- Cushions the end of travel of a sideways slide under a motion simulator.
- Sits on a fixed 25 mm shaft, against the holder that carries the shaft's end. The holder's face is 175 mm from mid-travel and backs only the half below the shaft's axis.
- A bushing block, 67 mm long, runs on the shaft and must travel 125 mm each way from the middle before it touches.
- A moving plate passes 26 mm below the shaft's axis.
- Load: 785 N at the drives' rated force, 2,160 N at their peak.
- Indoors, with traces of grease; 600 a year.

The block's end face reaches 125 + 33.5 = 158.5 mm, which leaves 16.5 mm to the holder. A 16 mm long ring fills that and keeps 0.5 mm free at full travel.

Nitrile rubber stands the shaft's grease. The ring is cut from plain tube, since a moulded bumper with a shaped nose would need a tool for 600 pieces. Its 25.1 mm bore slips over the shaft, where it is glued. The 36 mm outside stays 8 mm above the passing plate.

The ring's face is 523 mm², but only half of it is backed by the holder. The rated 785 N therefore gives 3 MPa there. The peak gives 8 MPa, which the glue on the shaft helps to carry; that case is to be tested.

The model, in build123d:

```python
"""Shaft bumper. Z runs along the shaft, from the holder's face at z = 0 toward mid-travel."""

from collections import namedtuple
from itertools import groupby
from build123d import *

Z = Vector(0, 0, 1)
TO_ZERO = (Align.CENTER, Align.CENTER, Align.MAX)
RELIEF = 3
SHAFT_D = 25
BUMPER_D, BUMPER_L = 36, 16


def spot(at, z=Z, x=None):
    return Plane(origin=at, z_dir=z, x_dir=x).location


def drill(bores):
    """Cuts the holes into the part that is being built."""
    for (d, depth, _, tap, thread, sink, _), same in groupby(bores, key=lambda b: b[2:]):
        same = list(same)
        for across, deep in [(d, depth)] + [(tap, thread)] * bool(tap):
            with Locations(*[spot(b.at - b.out * deep / 2, b.out) for b in same]):
                Hole(across / 2, deep / 2)
        if sink:
            with Locations(*[spot(b.at, b.out) for b in same]):
                Cone(d / 2, sink / 2, (sink - d) / 2, align=TO_ZERO, mode=Mode.SUBTRACT)


def outline(points, plane=Plane.XY):
    """A polygon; a third number rounds that corner."""
    area = sum(p[0] * q[1] - q[0] * p[1] for p, q in zip(points, [*points[1:], points[0]]))
    with BuildSketch(plane) as sketch:
        Polygon(*[p[:2] for p in points[::1 if area > 0 else -1]], align=None)
        for x, y, *radius in points:
            if any(radius):
                fillet(sketch.vertices().sort_by_distance((x, y, 0))[0], radius[0])
    return sketch.sketch


Round = namedtuple("Round", "outside inside reliefs male female", defaults=((), (), (), ()))


def half_section(piece):
    inside = piece.inside or [(0, piece.outside[0][1]), (0, piece.outside[-1][1])]
    with BuildSketch(Plane.XZ) as sketch:
        add(outline([(d / 2, z) for d, z in [*piece.outside, *inside[::-1]]]))
        for d, z0, z1 in piece.reliefs:
            with Locations((d / 2, z0)):
                Rectangle(RELIEF, z1 - z0, align=Align.MIN, mode=Mode.SUBTRACT)
    return sketch.sketch


def ring(outer, inner, length, edge=0.0):
    """A plain ring from z = 0; its outer edges are broken only if an edge is given."""
    outside = [(outer - 2 * edge, 0), (outer, edge), (outer, length - edge), (outer - 2 * edge, length)] if edge else [(outer, 0), (outer, length)]
    return Round(outside, [(inner, 0), (inner, length)])


SHAFT_BUMPER = ring(BUMPER_D, SHAFT_D + 0.1, BUMPER_L)
piece = SHAFT_BUMPER
bores = ()

with BuildPart() as part:
    revolve(half_section(piece), Axis.Z)
    drill(bores)

result = part.part
```
